Background: a robot's leg swings about an upright axis. This part holds the lower end of that joint to the body and takes the motor's torque. Sixteen a year.

Datum: z up the axis from the leg clamp's middle, +x toward the body.

- Body: flat face at z = −40.5; 6 mm hollow dowels for M4 bolts at (58, ±9), standing out 2.5 mm.
- Bearing: 37 mm outside, z = −45 to −41, on a shim of nominally 0.5 mm.
- Motor output: square hub, 8.97 mm, z = −56 to −46. An M3 set screw at z = −53 reaches it from −x.
- Stops: the leg's two 84° lugs end at z = −50. At mid travel one, radius 7.7 to 11.1, is centred on +x; the other, 11.7 to 14.5, on −x. Travel ±60°, stop at ±63°.
- Gearhead screw heads reach z = −46.65.
- Torque: 4.5 N m driving; 30 N m at the stops, where the leg's clamp slips.
- Nothing below z = −60. Sand and splashes.

Bearing seat, stops and hub socket must share one axis, so I mill them in one piece of 6061-T6 and bore the seat in the same setting.

The eye is 40 mm across, which leaves 1.5 mm round the bearing. Its seat is 5 mm deep, for bearing and shim. Below it, two tracks run down to z = −54. A 150° land stops the inner lug and two ribs the outer one, both at once, so the stop torque is a couple: 30 N m / 22.5 mm = 1.33 kN each. On about 2.2 × 3 mm of contact that is 200 MPa, against a yield of about 275. Track corners of 1.6 mm suit a 3 mm cutter.

A web on −x holds the set screw and passes 0.4 mm under the outer lug.

The arm is 26 mm wide and 5 mm thick, with a 24 × 16 mm window to save mass. The two 5 × 5 mm straps beside it carry 30 N m / 21 mm = 1.43 kN, or 57 MPa.

The part in build123d (millimetres):

```python
"""Hip drive arm."""

import math
from collections import namedtuple
from build123d import *

SWING_RANGE = (-60, 60)
LEAD = 0.4  # lead-in chamfer
CLEAR = {2: 2.1, 2.5: 2.9, 3: 3.4, 4: 4.5, 5: 5.5}
SINK_D, SMALL_SINK_D, SINK_UNDER = 6.7, 5.6, 0.2  # countersunk heads; this part has none
SINKS = {CLEAR[3]: SINK_D, CLEAR[2.5]: SMALL_SINK_D + 2 * SINK_UNDER}
FLAT_L = 10
BEARING_OD = 37
FRONT_BEARING = -45
SHOULDER_D = 35
SHIM_T = 0.5
STOP_SWEEP = 84
STOP_END = -50
OVERRUN = 3
TRACK_BOSS_R, TRACK_SPLIT_R, TRACK_FLOOR, TRACK_CORNER, RIB_SWEEP = 7.3, 11.4, -54, 1.6, 22
WEB_W, WEB_TOP, WEB_SWEEP = 5.6, STOP_END - 0.4, 60  # the set screw's web, which the outer lug passes over
EYE_IN = 40.5
DRIVE_OUT = -56
DRIVE_EYE_D = 40
DRIVE_FLOOR = -47
SQUARE, SQUARE_R = 9, 1.6
HUB_SCREW_Z = -53  # the set screw passes through the hub onto the shaft's flat, and takes up the square's play
BLEND_R = 3.5
ARM, ARM_W, ARM_T, ARM_BOLT_Y, ARM_PAD = 58, 26, 5, 9, 5
ARM_WINDOW_X, ARM_WINDOW = 37, (24, 16)
DOWEL_D = 6
DOWEL_DEPTH = 3
DOWEL_FIT = 0.02
HIP_TRAVEL = SWING_RANGE[1] - SWING_RANGE[0]
Drilled = namedtuple("Drilled", "at along d depth kind")  # kind: plain, tapped, reamed or sunk; depth at full diameter


def half_section(profile):
    """The half section of a round piece, from (diameter, z) corners."""
    with BuildSketch(Plane.XZ) as sketch:
        with BuildLine():
            Polyline([(d / 2, z) for d, z in profile], close=True)
        make_face()
    return sketch.sketch


def disc(d, z=0, at=((0, 0),)):
    with BuildSketch(Plane.XY.offset(z)) as sketch:
        with Locations(*at):
            Circle(d / 2)
    return sketch.sketch


def rounded(size, radius, z=0, at=((0, 0),)):
    with BuildSketch(Plane.XY.offset(z)) as sketch:
        with Locations(*at):
            RectangleRounded(size[0], size[1], radius)
    return sketch.sketch


def drills(holes):
    """What the drills take out, each with its 118 degree point."""
    bodies = []
    for hole in holes:
        mouth = {"sunk": SINKS.get(hole.d), "reamed": hole.d + 2 * LEAD}.get(hole.kind)
        entry = [(mouth, 0), (hole.d, (mouth - hole.d) / 2)] if mouth else [(hole.d, 0)]
        with BuildPart() as body:
            revolve(half_section([(0, 0), *entry, (hole.d, hole.depth), (0, hole.depth + 0.3 * hole.d)]), Axis.Z)
        bodies.append(Plane(hole.at, z_dir=hole.along).location * body.part)
    return bodies


def sector(inner, outer, middle, sweep):
    with BuildSketch() as sketch:
        with BuildLine():
            arcs = [CenterArc((0, 0), radius, middle - sweep / 2, sweep) for radius in (inner, outer)]
            Line(arcs[0] @ 0, arcs[1] @ 0)
            Line(arcs[0] @ 1, arcs[1] @ 1)
        make_face()
    return sketch.sketch


def at_radius(radius):
    return lambda v: abs(math.hypot(v.X, v.Y) - radius) < 0.01


def eye_outline(d, width, end, z):
    """A round eye with a lug or arm along +x."""
    with BuildSketch(Plane.XY.offset(z)) as sketch:
        Circle(d / 2)
        Rectangle(end, width, align=(Align.MIN, Align.CENTER))
        fillet(sketch.vertices().filter_by(lambda v: 0 < v.X < d / 2), BLEND_R)
        fillet(sketch.vertices().group_by(Axis.X)[-1], 1)
    return sketch.sketch


def drive_square():
    return rounded((SQUARE, SQUARE), SQUARE_R, DRIVE_OUT)


def stop_tracks(travel):
    """The lugs' two tracks, round the inner lug's land, the outer lug's two ribs and the set screw's web."""
    land = 360 - STOP_SWEEP - travel - 2 * OVERRUN
    with BuildSketch(Plane.XY.offset(DRIVE_FLOOR)) as sketch:
        Circle(SHOULDER_D / 2)
        Circle(TRACK_BOSS_R, mode=Mode.SUBTRACT)
        add(sector(SQUARE / 2, TRACK_SPLIT_R, 180, land), mode=Mode.SUBTRACT)
        for s in (-1, 1):
            add(sector(TRACK_SPLIT_R, DRIVE_EYE_D / 2, s * (land - RIB_SWEEP) / 2, RIB_SWEEP), mode=Mode.SUBTRACT)
        Rectangle(DRIVE_EYE_D / 2, WEB_W, align=(Align.MAX, Align.CENTER), mode=Mode.SUBTRACT)
        tips = sketch.vertices().filter_by(at_radius(TRACK_SPLIT_R)).filter_by(lambda v: abs(v.Y) > WEB_W)
        fillet([v for v in sketch.vertices() if abs(v.Y) > 1 and v not in tips], TRACK_CORNER)
    return sketch.sketch


def web_passage():
    with BuildSketch(Plane.XY.offset(DRIVE_FLOOR)) as sketch:
        add(sector(TRACK_SPLIT_R, SHOULDER_D / 2, 180, WEB_SWEEP))
        fillet(sketch.vertices(), TRACK_CORNER)
    return sketch.sketch


def arm_window(z):
    return rounded(ARM_WINDOW, 5, z, [(ARM_WINDOW_X, 0)])


def drive_seat_section(shoulder):
    """For a 6706, H7."""
    return half_section([(0, DRIVE_FLOOR), (SHOULDER_D, DRIVE_FLOOR), (SHOULDER_D, shoulder), (BEARING_OD, shoulder),
                         (BEARING_OD, -EYE_IN - LEAD), (BEARING_OD + 2 * LEAD, -EYE_IN), (0, -EYE_IN)])


HUB_SCREW_HOLES = [Drilled((-DRIVE_EYE_D / 2, 0, HUB_SCREW_Z), (1, 0, 0), CLEAR[3], 6, "plain"),
                   Drilled((-DRIVE_EYE_D / 2, 0, HUB_SCREW_Z), (1, 0, 0), 3, 19, "tapped")]
ARM_HOLES = [(ARM, -ARM_BOLT_Y), (ARM, ARM_BOLT_Y)]


def dowel_seats(face):
    return [Drilled((x, y, face), (0, 0, face), DOWEL_D + DOWEL_FIT, DOWEL_DEPTH + 0.2, "reamed") for x, y in ARM_HOLES]


with BuildPart() as arm:
    extrude(eye_outline(DRIVE_EYE_D, ARM_W, ARM + ARM_PAD, -EYE_IN), -ARM_T)
    extrude(disc(DRIVE_EYE_D, DRIVE_OUT), -EYE_IN - DRIVE_OUT)
    chamfer(arm.edges().group_by(Axis.Z)[0], LEAD)
    revolve(drive_seat_section(FRONT_BEARING - SHIM_T), Axis.Z, mode=Mode.SUBTRACT)
    extrude(stop_tracks(HIP_TRAVEL), DRIVE_FLOOR - TRACK_FLOOR, dir=(0, 0, -1), mode=Mode.SUBTRACT)
    extrude(web_passage(), DRIVE_FLOOR - WEB_TOP, dir=(0, 0, -1), mode=Mode.SUBTRACT)
    extrude(drive_square(), FLAT_L, mode=Mode.SUBTRACT)
    extrude(arm_window(-EYE_IN), -ARM_T, mode=Mode.SUBTRACT)
    extrude(disc(CLEAR[4], -EYE_IN, ARM_HOLES), -ARM_T, mode=Mode.SUBTRACT)
    add(drills(HUB_SCREW_HOLES + dowel_seats(-EYE_IN)), mode=Mode.SUBTRACT)

result = arm.part
```
